Two upright members carry the camera cradle of a drone from its tilt axis, one on each side; that makes 300 a year. Heights are from the tilt axis. At the top each lies in an 18 mm bore, clamped from +12 to −12 mm, where a 3 mm dowel at −12 mm reaches 4.5 mm into the bore from one side. The cradle base grips it with another 18 mm bore, 24 mm long, normally centred at −87 mm, and must be able to slide 30 mm lower for balance. A plug with a 15.6 mm spigot is bonded into the lower end. The cradle weighs up to 5.6 kg, balances about the tilt axis and may point straight down in a 3 g landing.

Both grips are round and one of them slides, so a plain tube does the job: 18 mm outside with a 1 mm wall, sawn from phenolic laminate stock. Its 16 mm bore leaves 0.2 mm of glue round the plug.

The worst case is the camera pointing down, with the hangers level. Each carries 5.6 × 29.4 / 2 = 82 N, and as the cradle balances about the tilt axis, the bending is greatest at the base. With the base at its lowest that is 82 N × 117 mm = 9.6 N m, or 45 MPa on a section modulus of 215 mm³.

The tube is 150 mm long. It starts 14 mm above the axis, so the upper clamp grips over its full length, and ends at −136 mm, which leaves 37 mm below the base for sliding. A 3.1 mm hole through one wall, 26 mm from the top, takes the dowel, which fixes height and direction. It is drilled in a jig.

The model, in CadQuery:

```python
"""Hanger. z = 0 is its upper end, 14 mm above the tilt axis, and z runs down the tube."""

import cadquery as cq

SMALL_TUBE_D, TUBE_WALL = 18, 1
DOWEL_D = 3
DOWEL_HOLE = DOWEL_D + 0.1
HANGER_TOP, HANGER_L = 14, 150
TRUNNION_DOWEL = (0, -12)

# for a dowel through one wall
dowel_hole = (
    cq.Workplane("XZ", origin=(0, SMALL_TUBE_D / 2, HANGER_TOP - TRUNNION_DOWEL[1]))
    .circle(DOWEL_HOLE / 2)
    .extrude(4)
)

result = (
    cq.Workplane("XY")
    .circle(SMALL_TUBE_D / 2)
    .circle(SMALL_TUBE_D / 2 - TUBE_WALL)
    .extrude(HANGER_L)
    .cut(dowel_hole)
)
```
